A vacuum chamber stands low over an optical table, with an open port of 38.1 bore in its floor. This part closes that port and ends a laser beam that some users send straight down through the chamber.

- Datum: the port's face, which looks down from 22.4 above the table. The part, its washers and its bolt heads must fit in that height, and the bolts are tightened from the side.
- The port is CF40: recess 48.3 wide, knife edge 41.9 across and 0.65 under the face, six 1/4-28 threads 11 deep on a circle of 58.7.
- The copper gasket is 2 thick, 39 inside and 48.15 outside. Each knife edge should bite 0.3.
- The beam is up to 18 wide, on the port's axis. As little light as possible may return.
- Air presses with 0.1 N/mm². The chamber reaches 1e-9 mbar and is baked at 120 °C.
- The joint is leak-tested with helium.
- 50 are needed a year.

Height is the tight limit. The cap is 12.7 thick and sits 0.1 under the port's face, so 9.6 remains to the table. A 0.8 washer and a low 4 mm hexagon head leave 4.8, and an open spanner gets in from the side.

It is a disc of 304L, turned 70 across, with six 6.7 holes. Air presses on it with only 0.1 × 1,380 = 140 N.

The knife edge mirrors the port's: 41.9 across, its tip 0.65 under the face. Two such edges biting 0.3 each into 2 mm of copper leave the 0.1 gap. The edge's outer flank slopes at 20° and pushes the copper outwards against the 48.3 recess wall, which confines it.

The recess floor is painted matt black out to 39, the gasket's bore. That absorbs the laser and leaves the sealing steel bare. Two radial grooves, 2 wide and 0.6 deep, lead helium to the gasket's outer edge and stay above the knife tip.

The part in CadQuery (millimetres):

```python
"""Floor cap. A blank on the floor's spare port, black within its gasket.

The cap's sealing face is z = 0 and z points down to the table; the port's face is at z = -0.1.
"""

from math import radians, tan
import cadquery as cq


class UNF_1_4:  # 1/4-28
    clear = 6.7


class CF40:
    d, thick = 70, 12.7
    circle, bolts, thread = 58.7, 6, UNF_1_4
    wall, tip = 48.3, 41.9


KNIFE_DEPTH, RECESS_DEPTH = 0.65, 1.2
KNIFE_SLOPE, KNIFE_STEEP = 20, 60  # air side and vacuum side, from the face
KNIFE_ROOT = 0.5  # flat between the air side and the recess wall
FLANGE_CHAMFER = 0.5
MARK_W, MARK_DEPTH = 1.2, 0.35  # vee groove round each rim
LEAK_GROOVE_W, LEAK_GROOVE_DEPTH = 2, 0.6  # for the helium probe; its cutter stays above the knife tip


def section(*points):
    """A closed outline of (radius, height) in the XZ plane."""
    return cq.Workplane("XZ").polyline(points).close()


def knife_profile(cf):
    """A gasket recess with its knife edge, as (radius, depth below the face)."""
    wall, tip = cf.wall / 2, cf.tip / 2
    at_wall = KNIFE_DEPTH + (wall - KNIFE_ROOT - tip) * tan(radians(KNIFE_SLOPE))
    foot = tip - (RECESS_DEPTH - KNIFE_DEPTH) / tan(radians(KNIFE_STEEP))
    return [(0, 0), (wall, 0), (wall, at_wall), (wall - KNIFE_ROOT, at_wall), (tip, KNIFE_DEPTH), (foot, RECESS_DEPTH), (0, RECESS_DEPTH)]


def knife_recess(cf, face=0, way=1):
    """The section of that recess, sunk from the face along way."""
    return section(*[(r, face + way * depth) for r, depth in knife_profile(cf)])


cf = CF40

rim, middle = cf.d / 2, cf.thick / 2
mark = section((rim, middle - MARK_W / 2), (rim, middle + MARK_W / 2), (rim - MARK_DEPTH, middle))

flange = (
    cq.Workplane("XY")
    .circle(rim)
    .extrude(cf.thick)
    .edges("%CIRCLE")
    .chamfer(FLANGE_CHAMFER)
    .cut(mark.revolve(360, (0, 0, 0), (0, 1, 0)))
    .cut(knife_recess(cf).revolve(360, (0, 0, 0), (0, 1, 0)))
)

bolt_holes = (
    cq.Workplane("XY")
    .polarArray(cf.circle / 2, 0, 360, cf.bolts)
    .circle(cf.thread.clear / 2)
    .extrude(cf.thick)
)
leak_grooves = (
    cq.Workplane("XY")
    .polarArray(rim, 180 / cf.bolts, 360, 2)
    .slot2D(cf.d - cf.wall + LEAK_GROOVE_W, LEAK_GROOVE_W)
    .extrude(LEAK_GROOVE_DEPTH)
)

result = flange.cut(bolt_holes).cut(leak_grooves)
```
